Please design the fixed half of a door's lower hinge, 200 a year, for a machine that rinses with clean water.

Datum: the hinge pin's upright line; x to the right, v up, depth back from the door's face, all in mm. The pin's line lies at depth 10. The pin screws into a steel socket, 12.08 across and 47 long, whose mouth must be at v = 25, facing up. A screwdriver reaches the pin from below.

The block stands on a steel plate at depth 30. Two M6 screws enter it at x = -13.5, v = ±16, each in a steel sleeve 8.4 across with a 10.8 flange, 1 thick, its top at depth 6.5.

The door leaves a corner free from x = -26 and below v = 28.5. A cover's edge runs at x = 14 and v = -29, with a corner radius of 15. The face should continue the door's, which is white polypropylene.

Worst load: somebody forces the open door, and the pin pushes sideways with 1,400 N, 3.5 above the socket.

The block continues a polypropylene door, so it is routed from the same plastic, 32.5 x 50 and 30 thick. That keeps 3.5 mm to the door and 4 mm to the cover, whose corner it follows with a radius of 11.

The load decides whether plastic will do. At the socket's mouth the pressure is 1,400 / (12 × 40) × (4 + 6 × 3.5 / 40) = 13 N/mm², under half of what polypropylene yields at. The 12 mm bore is 40 deep, with 4 mm of wall in front and, down to the corner, at the right. The brief's socket of 47 would lower the pressure at the mouth to 11 N/mm², but at its foot the corner's radius would leave only 0.4 mm at the right. A pin pushed to the left would press on that with 1,400 / (12 × 47) × (2 + 6 × 3.5 / 47) = 6 N/mm², and the socket could break out there. At 40 the foot has 3.9 mm of wall against 1,400 / (12 × 40) × (2 + 6 × 3.5 / 40) = 7 N/mm². The socket's designer is therefore asked to take 7 mm off its foot, from 47 to 40; its mouth stays at v = 25. This must be settled before the block is made: a socket of 47 would stand 7 mm out of the bore, and the door is only 3.5 mm away. An 8 mm hole runs on through the foot for the screwdriver.

Plastic under a tight screw creeps. The 8.5 mm holes, with an 11 mm counterbore 7.5 deep, take the steel sleeves, which carry the clamping force straight to the plate. The outer front edges have a 3 mm bevel.

CAD program (OpenSCAD, mm):

```openscad
// Lower hinge block.

$fn = 96;

SIDES = [-1, 1];
COUNTERBORE = 11;  // M6
BEVEL = 3;
HEAD_SINK = 6.5;
DOOR_HALF = 206;
DOOR_CORNER = 11;
HINGE_W = 32.5;
HINGE_H = 50;
HINGE_SCREW_X = 182.5;
HINGE_SCREW_PITCH = 32;
HINGE_SLEEVE = 8.5;
HINGE_SLEEVE_RIM = 1;
PIN = 8;
PIN_X = 196;
PIN_D = 10;
HINGE_BUSH = 12;
HINGE_SOCKET_L = 40;  // 47 would leave 0.4 of wall at the corner; the socket is to be shortened to match
FACE_D = 30;
BACK_CORNER = 2;

eps = 0.01;


// A bore along -y from the block's upper end, at the pin's depth.
module drill(d, depth) {
    translate([0, HINGE_H / 2 + eps, -PIN_D])
        rotate([90, 0, 0])
            cylinder(d = d, h = depth + eps);
}

// The same bore, with the cone that a twist drill leaves.
module drill_pointed(d, depth) {
    translate([0, HINGE_H / 2, -PIN_D])
        rotate([90, 0, 0])
            rotate_extrude()
                polygon([[0, -eps], [d / 2, -eps], [d / 2, depth], [0, depth + 0.3 * d]]);
}

// The block's outline, with the right and lower sides, toward the cover, moved in by inset.
module outline(inset = 0) {
    right = DOOR_HALF - PIN_X;
    left = right - HINGE_W;
    top = HINGE_H / 2;
    corner = [right - DOOR_CORNER, -top + DOOR_CORNER];
    hull() {
        translate(corner)
            circle(DOOR_CORNER - inset);
        translate([left + BACK_CORNER, top - BACK_CORNER])
            circle(BACK_CORNER);
        polygon([[left, -top + inset], corner, [right - inset, top]]);
    }
}

// The origin lies in the front face, 10 in front of the pin's line; y is the brief's v, and z runs toward the front, against its depth.
module hinge_block() {
    difference() {
        translate([0, 0, -FACE_D])
            hull() {
                linear_extrude(FACE_D - BEVEL) outline();
                linear_extrude(FACE_D) outline(BEVEL);
            }
        for (s = SIDES)
            translate([HINGE_SCREW_X - PIN_X, s * HINGE_SCREW_PITCH / 2, 0]) {
                translate([0, 0, -FACE_D - eps])
                    cylinder(d = HINGE_SLEEVE, h = FACE_D + 2 * eps);
                translate([0, 0, -HEAD_SINK - HINGE_SLEEVE_RIM])
                    cylinder(d = COUNTERBORE, h = HEAD_SINK + HINGE_SLEEVE_RIM + eps);
            }
    }
}


difference() {
    hinge_block();
    drill_pointed(HINGE_BUSH, HINGE_SOCKET_L);
    drill(PIN, HINGE_H + eps);  // for the screwdriver
}
```
